The main tube of a welded aluminium yoke has two open ends. The yoke works under water jets on a robot, so the ends have to be shut.

What the part must do:
- Close a tube of 158.75 mm outside diameter with a 4.762 mm wall, cut square.
- Keep water out for good; nobody needs to open it again.
- Add little weight, as it hangs far out on the arm.
- Leave no edge proud of the tube, since hoses are taped along it.

The tube's inside is vented through the yoke's legs, so gas can escape while the last seam is made. No load acts on the part beyond an occasional knock. The yoke is painted as a whole. Forty are needed each year.

A disc welded on the tube's end face is the least that will seal it. A plug pushed into the bore would need a turned fit, and a screwed cap would need a gasket.

The disc is 156.75 mm across, 2 mm less than the tube. That leaves a ledge of 1 mm all round, which gives the weld a corner to start in and hides a small error in centring. It is too narrow to hold the whole weld: a TIG bead on a wall this thick is about 5 mm wide, so it melts the tube's corner and stands out beyond the tube. The bead must therefore be dressed flush with the tube before the yoke is painted, and any pore that this opens must be welded shut.

I make it 4.76 mm thick, the same as the tube's wall, so that both sides heat alike and neither burns through first. It weighs about 250 g. The material is 6061-T6, as it joins aluminium tube, and the disc is laser-cut with no further work. It has no vent hole, because the gas leaves through the legs.

CAD program (build123d, mm):

```python
"""Tube cap."""

from build123d import *

X, Y, Z = Vector(1, 0, 0), Vector(0, 1, 0), Vector(0, 0, 1)


def across(axis, level):
    """A sketch plane square to an axis; its coordinates are the other two, in order."""
    return Plane.YZ.offset(level) if axis is X else Plane.XZ.offset(-level) if axis is Y else Plane.XY.offset(level)


def disc(d, at=(0, 0)):
    return Face(Wire.make_circle(d / 2, Plane((*at, 0))))


def prism(face, axis, span, mode=Mode.ADD):
    extrude(across(axis, span[0]) * face, span[1] - span[0], dir=axis, mode=mode)


CROSS_D = 158.75
YOKE_CAP_T = 4.76

with BuildPart() as p:
    prism(disc(CROSS_D - 2), Z, (0, YOKE_CAP_T))

result = p.part
```
